- Job: closes the lower end of a motor socket on a 68 g toy drone and is what the drone stands and lands on.
- Datum: the point where the socket's slanted lower face crosses the motor axis. That face falls outward at 40 degrees.
- Socket: 11.1 mm across outside. Its round bore is 9.0 mm at 6.5 mm above the datum and opens downward by 0.6 degrees a side.
- Two motor leads hang in the bore down to 4.4 mm above the datum and leave on the inner side.
- The socket's lowest, outer corner must stay at least 2 mm off the floor.
- Load: a 2 m fall on a hard floor, 1.3 J, possibly all on one foot.
- It must stay in when knocked, yet come out by hand to reach the motor.
- 1,200,000 a year.

The foot has to cushion a blow and hold itself in a plain bore, so I make it of TPE, injection moulded in one piece.

The pad follows the socket's 40 degree face and is 3 mm thick measured upright. After a 0.6 mm rounding of its edge, it still keeps the socket's corner 2.3 mm off the floor. Because the pad slants, the drone stands on the outermost edge of each foot, which gives the widest stance.

A hollow plug holds it. The plug is 0.3 mm larger than the bore all the way up and has the same 0.6 degree taper, so it grips along its length. Its wall of 1.4 to 1.6 mm can give as it goes in, and the end has a lead-in. The plug stops 3.2 mm above the datum, under the leads. It reaches 7 mm deep on the outer side and runs out to nothing on the inner side, where the leads leave. A window passes through the pad into the hollow.

The mould parts on the slanted face between plug and pad.

CAD program (CadQuery, mm):

```python
"""Foot."""

import math
import cadquery as cq

SOCKET_R = 5.7
SOCKET_FOOT, FOOT_SLOPE = 7.0, 40  # the slanted lower end, on the axis
FOOT_BORE = 9.0
FOOT_T, FOOT_EDGE = 3.0, 0.6  # the pad's thickness is measured upright
FOOT_PLUG_TOP, FOOT_PLUG_WALL, FOOT_SQUEEZE = 10.2, 1.2, 0.3
FOOT_WINDOW = [(-3.9, -2.7), (-0.8, -1.5), (-0.8, 1.5), (-3.9, 2.7)]
FOOT_WINDOW_OUTER_R, FOOT_WINDOW_INNER_R = 0.8, 0.4
LEAD_IN = 0.3


def slope_plane(z, angle):
    """The plane through height z on the axis that falls toward +X."""
    a = math.radians(angle)
    return cq.Plane(origin=(0, 0, z), xDir=(0, 1, 0), normal=(math.sin(a), 0, math.cos(a)))


def make_plug():
    """The hollow plug, drafted inside and out, with a lead-in at its top."""
    outer = (FOOT_BORE + 0.28 + FOOT_SQUEEZE) / 2
    inner = FOOT_BORE / 2 - FOOT_PLUG_WALL  # at 1 above the plug's top
    neck = FOOT_PLUG_TOP - LEAD_IN
    neck_r = outer - neck * math.tan(math.radians(0.6))
    draft = math.tan(math.radians(1))
    return (
        cq.Workplane("XZ")
        .polyline([
            (inner - (FOOT_PLUG_TOP + 1) * draft, 0),
            (outer, 0),
            (neck_r, neck),
            (neck_r - LEAD_IN, FOOT_PLUG_TOP),
            (inner - draft, FOOT_PLUG_TOP),
        ])
        .close()
        .revolve(360, (0, 0), (0, 1))
    )


def make_foot():
    """About the motor's axis, with +X outward. The brief's datum is at z = 7."""
    radius = SOCKET_R - 0.15
    layer = (
        cq.Workplane(slope_plane(SOCKET_FOOT - FOOT_T, FOOT_SLOPE))
        .rect(60, 60)
        .extrude(FOOT_T * math.cos(math.radians(FOOT_SLOPE)))
    )
    pad = (
        cq.Workplane("XY", origin=(0, 0, -3))
        .circle(radius)
        .extrude(18)
        .intersect(layer)
        .faces("<Z")
        .edges()
        .fillet(FOOT_EDGE)
    )

    above = cq.Workplane(slope_plane(SOCKET_FOOT - 0.5, FOOT_SLOPE)).rect(60, 60).extrude(30)
    plug = make_plug().intersect(above)

    window = (
        cq.Sketch()
        .polygon(FOOT_WINDOW + FOOT_WINDOW[:1])
        .vertices("<X")
        .fillet(FOOT_WINDOW_OUTER_R)
        .reset()
        .vertices(">X")
        .fillet(FOOT_WINDOW_INNER_R)
        .reset()
    )
    return pad.union(plug).cut(cq.Workplane("XY").placeSketch(window).extrude(15))


result = make_foot()
```
